Distances run outward from the robot's mid-plane.

- Two are needed a year, one for each wheel of a small robot.
- Runs in two brass eyelets, bore 3.6 mm, from 2.2 to 6.2 and from 20.1 to 24.1.
- Inner stop: a plastic face at 0.5.
- A loose gear, bore 3.65, turns on it from 6.4 to 13.2, faster than the axle.
- The driving gear has a hexagon bore, 3.1 across flats, from 13.4 to 14.9. An M3 set screw bears on the axle at 17.4.
- The wheel has a hexagon socket, 2.96 across flats, gripping from 45.1 to 49.6, with its floor at 50.6. It is pressed on.
- Load: 0.16 N m, and 5.4 N across the axle at 48.
- Indoors, greased inside the gearbox, at about 60 rpm.

Gear and wheel both want a 3 mm hexagon. The choice is whether to turn the axle round where it runs in its bearings. I leave it hexagonal throughout: the corners measure 3.46, so they run in the 3.6 eyelets with 0.07 all round, and at 60 rpm or so greased corners will do. The part is then a sawn length of bright bar.

The bar is drawn to h9, because the wheel's press fit depends on its flats. With 5 µm of zinc on each side it stands 0.025 to 0.05 over the socket.

At 50 mm long it reaches from 0.6 to the socket's floor. The wheel load acts 26 mm outside the outer bearing's middle: 140 N mm on 2.8 mm³ is 50 MPa, and the torque adds about 32 MPa of shear, both easy for this steel. The ends taper to 2.7 to enter eyelets and socket.

CAD program (build123d, mm):

```python
"""Axle. z runs outward from its inner end, which lies 0.6 from the robot's mid-plane."""

from build123d import *

ON_BASE = (Align.CENTER, Align.CENTER, Align.MIN)
AXLE_FLATS = 3
AXLE_L = 50
SHAFT_END_D = 2.7

with BuildPart() as axle:
    Cylinder(AXLE_FLATS, AXLE_L, align=ON_BASE)
    chamfer(axle.edges().filter_by(GeomType.CIRCLE), AXLE_FLATS - SHAFT_END_D / 2)
    with BuildSketch():
        RegularPolygon(AXLE_FLATS / 2, 6, major_radius=False)
    extrude(amount=AXLE_L, mode=Mode.INTERSECT)

result = axle.part
```
